On a circuit board, a sprung hook of 1.3 mm round wire needs something to pull up against. The board is 1.57 mm thick and has two plated holes of 1.05 mm, 5.08 mm apart; heights count from its top. The hook passes midway between the holes, square to the line through them, and must be stopped with its upper side 7.7 mm up. It needs 4 mm of free width to be threaded. It pulls with 12 N for the life of the card. A plastic body will be moulded around this part up to 4.2 mm, and 2 mm is free under the board. Two go on each card, so 100,000 a year.

A wire bent into an arch reaches both holes and leaves the middle open, with no joint of its own. It is 0.8 mm phosphor bronze, tinned so that it solders readily.

The legs are 5.08 mm apart, which leaves 4.28 mm between them for the hook. The top is a half circle of 2.54 mm radius with its centreline at 8.1 mm, so its underside stops the hook at 7.7 mm. Even taken as a straight beam resting on its ends, the top sees 12 x 5.08 / 4 = 15 N·mm, or about 300 MPa, which spring-hard bronze stands.

Each leg has about 0.12 mm of clearance all round in its hole for solder. It runs 2 mm out below the board, so a full fillet can form and carry its 6 N.

The model, in OpenSCAD:

```openscad
// Anchor loop.

$fn = 96;

PCB = 1.57;  // thickness, and room for the parts below
UNDER = 2;
LOOP_D = 0.8;
LOOP_SPAN = 5.08;
LOOP_TOP = 8.1;
LOOP_TAIL = PCB + UNDER;

module loop() {
    r = LOOP_SPAN / 2;
    d = LOOP_D;

    translate([0, 0, LOOP_TOP - r]) {
        // legs
        for (x = [-r, r])
            translate([x, 0, 0])
                mirror([0, 0, 1])
                    cylinder(d = d, h = LOOP_TOP - r + LOOP_TAIL);

        // bow
        rotate([90, 0, 0])
            rotate_extrude(angle = 180)
                translate([r, 0])
                    circle(d = d);
    }
}

loop();
```
